Hitting this red button must stop a robot mower and free a sprung flap behind it. From the lawn under the drive axle (x forward, z up), the deck is at z 228. Two lugs, 4 mm thick at y ±14, carry a 3 mm pivot pin at x 29, z 233.5. A return spring, 9.6 mm across, stands on the deck at x 49.5 and pushes with 6 N at 20 mm length. A sensor under the deck at x 62.5 reads a disc magnet of 10 x 4 mm, whose underside should rest at z 234.5. The flap's tongue is 16 mm wide, reaches forward to x 30 and has its top at z 246.4. The surrounding cowl leaves an opening 44 mm wide that ends at x 76. Expect blows of 200 N from a fist, sun and rain; 20,000 a year.

A fist must not break the pivot, so the button's sole slopes and lands flat on the deck after 9 degrees. The deck takes the blow.

The hook sits 13.4 mm above the pivot and overlaps the tongue by 1.4 mm. Over 9 degrees it swings forward 13.4 x sin 9 = 2.1 mm, and the flap is free. Because the pivot lies almost straight below the hook, pulling up on the flap hardly turns the button.

The top front edge also swings forward, by a little over 2 mm, so the button ends at x 72. It is 42 mm wide, big enough for a flat hand.

I mould it in ASA, coloured through, since red paint would chip and fade. Walls are 2.2 mm. Two ears outside the lugs grip the pin, and notches beside them make room for the lugs. One boss inside seats the spring, and another holds the magnet at z 234.5.

The part in build123d (millimetres):

```python
"""Stop button."""

import math
from build123d import *

def whole(half):
    """The closed outline of which the left half is given, from the front to the rear."""
    return [*half, *((x, -y) for x, y in reversed(half))]


LEAN = math.tan(math.radians(0.6))  # draft of bosses, ribs and bores
SIDES = (-1, 1)
UP = Vector(0, 0, 1)
SMALL_COVE = 1.2
DECK = 228
BUTTON, BUTTON_TOP, BUTTON_DIP = whole([(72, 11), (62, 21), (31, 21)]), (257, 253), 9
PIVOT_X, PIVOT_Z, PIVOT_Y, EAR_Y, PIN_D = 29, 233.5, 14, 18.4, 3  # the pivot lies under the hook, so that the flap can't lever it open
LATCH_Z, LATCH_GAP, STOP_SPRING_X, STOP_MAGNET_X, MAGNET = 246.4, 0.5, 49.5, 62.5, (10, 4)


def post(x, y, root, tip, d, lean=LEAN):
    """A boss or core pin along z: d across at its tip, and wider toward its root."""
    way, length = math.copysign(1, root - tip), abs(root - tip)
    place = Plane((x, y, tip), z_dir=(0, 0, way))
    return Solid.make_cone(d / 2, d / 2 + lean * length, length, place) if lean else Solid.make_cylinder(d / 2, length, place)


def pilot(x, y, mouth, end, d):
    """A cored hole, d across at its mouth."""
    return post(x, y, mouth, end, d - 2 * LEAN * abs(end - mouth))


def cross_pin(x, z, y0, y1, d):
    return Solid.make_cylinder(d / 2, y1 - y0, Plane((x, y0, z), z_dir=(0, 1, 0)))


def rib(a, b, root, tip, t, lean=LEAN):
    """A drafted rib from a to b in plan, t thick at its tip; tip may be a pair of heights, at a and at b."""
    a, b, tips = Vector(*a), Vector(*b), tip if isinstance(tip, tuple) else (tip, tip)
    along = (b - a).normalized()
    across = UP.cross(along)

    def end(at, way, z):
        spread = lean * abs(root - z)
        foot = at + along * way * spread + UP * root
        return Wire.make_polygon([foot - across * (t / 2 + spread), foot + across * (t / 2 + spread), at + UP * z + across * t / 2, at + UP * z - across * t / 2])
    return Solid.make_loft([end(a, -1, tips[0]), end(b, 1, tips[1])], ruled=True)


def turned(profile, x=0.0, y=0.0):
    """The body of revolution of (r, z) points about an upright axis; a third number is that corner's radius."""
    face = Face(Wire.make_polygon([(x + r, y, z) for r, z, *_ in profile]))
    for r, z, radius in (point for point in profile if len(point) > 2):
        face = face.fillet_2d(radius, face.vertices().sort_by_distance((x + r, y, z))[:1])
    return Solid.revolve(face, 360, Axis((x, y, 0), (0, 0, 1)))


def grown(points, by):
    """A counter-clockwise polygon with each side moved outward."""
    out = []
    for a, p, b in zip([points[-1], *points], points, [*points[1:], points[0]]):
        m, n = ((Vector(*v) - Vector(*u)).normalized().cross(UP) for u, v in ((a, p), (p, b)))
        out.append(Vector(*p) + (m + n) * (by / (1 + m.dot(n))))
    return out


def outline(points, radius, by, z):
    """That polygon at height z, with concentric round corners."""
    corners, arcs = [p + UP * z for p in grown(points, by)], []
    for a, p, b in zip([corners[-1], *corners], corners, [*corners[1:], corners[0]]):
        u, v = (a - p).normalized(), (b - p).normalized()
        r, half = radius + (by if v.cross(u).Z > 0 else -by), math.acos(u.dot(v)) / 2
        arcs.append((p + u * (r / math.tan(half)), p + (u + v).normalized() * (r / math.sin(half) - r), p + v * (r / math.tan(half))))
    return Wire([e for arc, after in zip(arcs, [*arcs[1:], arcs[0]]) for e in (Edge.make_three_point_arc(*arc), Edge.make_line(arc[2], after[0]))])


def stepped(points, radius, *levels):
    """A body on a rounded outline, through (stand-off, z) levels."""
    return Solid.make_loft([outline(points, radius, by, z) for by, z in levels], ruled=True)


def prism(points, plane, start, end):
    return Solid.extrude(Face(Wire.make_polygon([plane.from_local_coords((u, v, start)) for u, v in points])), plane.z_dir * (end - start))


def magnet_pocket(x, y, z):
    """For a disc magnet whose underside, its south pole, lies on z; it is cored out up to the wall."""
    r, high = MAGNET[0] / 2, z + MAGNET[1]
    return turned([(0, z - 0.5), (r + 0.1, z - 0.5), (r + 0.04, high), (r - 0.5, high), (r - 0.8, 260), (0, 260)], x, y)


def button_foot(rise=0.0):
    """All under the stop button's lower edge: its heel rests on the deck, and its sloping sole meets the deck when it is pressed."""
    tip = math.radians(BUTTON_DIP)
    sole = lambda x: PIVOT_Z + ((x - PIVOT_X) * math.sin(tip) - (PIVOT_Z - DECK)) / math.cos(tip)
    knee = PIVOT_X + (PIVOT_Z - DECK) * math.tan(tip / 2) * -1
    return prism([(-20, DECK + rise), (knee, DECK + rise), (130, sole(130) + rise), (130, 180), (-20, 180)], Plane.XZ, -70, 70)


def button_body(inset):
    rear, front = BUTTON_TOP
    body = stepped(BUTTON, 4, (-inset, DECK - 1), (-inset - 0.6, 262))
    crown = Edge.make_three_point_arc((25, -30, rear - 0.4 - inset), (50, -30, rear - 0.8 - inset), (76, -30, front - 2 - inset))
    return body - Solid.extrude(Face(Wire([crown, *Wire.make_polygon([crown @ 1, (76, -30, 270), (25, -30, 270), crown @ 0], close=False).edges()])), (0, 60, 0))


def button_notches(more=0.0):
    """They lean 4 degrees, since the mould's halves shut on their flanks."""
    return [rib((PIVOT_X, side * PIVOT_Y), (PIVOT_X + 6.5, side * PIVOT_Y), DECK - 2, PIVOT_Z + 5 + more, 4.4 + 2 * more, math.tan(math.radians(4))) for side in SIDES]


heel, hook = BUTTON[2][0], LATCH_Z + LATCH_GAP
r, seat = MAGNET[0] / 2, DECK + 6.5
with BuildPart() as button:
    add(button_body(0))
    fillet(button.faces().sort_by(Axis.Z)[-1].edges(), 2)
    # Ears for the pivot pin, and notches beside them for the lid's lugs
    add([rib((PIVOT_X - 7, side * EAR_Y), (heel + 4, side * EAR_Y), DECK - 1, PIVOT_Z + 4, 3) for side in SIDES])
    room = button_body(2.2)
    add([room.fillet(SMALL_COVE, room.faces().sort_by(Axis.Z)[-1].edges()), button_foot(), *button_notches()], mode=Mode.SUBTRACT)
    # Hook for the flap, seat for the spring and pocket for the magnet
    add(prism([(heel + 1.5, hook), (heel - 2.4, hook), (heel - 2.4, hook + 1.2), (heel + 0.4, hook + 4.8), (heel + 1.5, hook + 4.8)], Plane.XZ, -8, 8))
    add([post(STOP_SPRING_X, 0, BUTTON_TOP[0] - 2.2, DECK + 20, 10.6), post(STOP_SPRING_X, 0, DECK + 21, DECK + 17, 7.6),
         *(s & button_body(1.1) for s in (post(STOP_MAGNET_X, 0, BUTTON_TOP[0], seat, 2 * r + 3), rib((STOP_MAGNET_X + 2, 0), (BUTTON[0][0], 0), BUTTON_TOP[0], seat + 0.3, 8)))])
    add([pilot(STOP_SPRING_X, 0, DECK + 16, BUTTON_TOP[0] - 3, 5), cross_pin(PIVOT_X, PIVOT_Z, -30, 30, PIN_D - 0.06), magnet_pocket(STOP_MAGNET_X, 0, seat) & button_body(2.2)], mode=Mode.SUBTRACT)

result = button.part
```
